- Side member of the base frame under a load cage. The cage is lifted off for service.
- Datum: the member's middle, with X along it and Z up from the rail that it rests on, mm.
- The rail below is 20 wide and supports it over the full 700 length of the cage.
- The floor sheet lies on it at Z 20. At each corner it meets an end member of 20 x 20 tube at a right angle, flush outside.
- Two floor bearers, 30 wide and 20 high, are welded to its inner face at X ±115, and two fixing tabs at X ±272.
- The cage carries 100 kg. Half of that, 500 N, comes on this member.
- Rain, and loads that scrape the surface.
- 600 a year.

Because the rail supports this member all along, it hardly bends. It passes the floor's load straight down and gives bearers and tabs something to be welded to. Thin tube is enough: 20 x 20 mm with a 1.2 mm wall.

Stainless 304 needs no paint, which sliding loads would scrape off. It is passivated after welding.

Both ends are mitred at 45 degrees, so the piece measures 700 mm on its long side and 660 mm on its short side. The mitres meet those of the end members and close both tubes. Square cuts would leave open ends at the corners for water and dirt, or need caps.

A saw set to 45 degrees makes the whole piece. It has no holes, so it fits either side of the cage.

The part in CadQuery (millimetres):

```python
"""Base side, drawn lying on its side: the origin is the middle of the tube, 10 mm above the rail, and Z points out of the cage, toward the long side."""

import math
import cadquery as cq

CAGE_L = 700
SQUARE = 20
CAGE_WALL = 1.2
POST_X = (CAGE_L - SQUARE) / 2
wide = SQUARE
high = SQUARE
wall = CAGE_WALL
length = 2 * POST_X
start = -45
end = -45

bore = (
    cq.Workplane("XY")
    .box(length + 2 * high, wide - 2 * wall, high - 2 * wall)
    .edges("|X")
    .fillet(0.5 * wall)
)
tube = (
    cq.Workplane("XY")
    .box(length + 2 * high, wide, high)
    .edges("|X")
    .fillet(1.5 * wall)
    .cut(bore)
)

# Side view between the two mitres
start_run = high * math.tan(math.radians(start))
end_run = high * math.tan(math.radians(end))
mitres = (
    cq.Workplane("XZ")
    .polyline([
        (-length / 2 - start_run, -high),
        (length / 2 + end_run, -high),
        (length / 2 - end_run, high),
        (-length / 2 + start_run, high),
    ])
    .close()
    .extrude(wide, both=True)
)

result = tube.intersect(mitres)
```
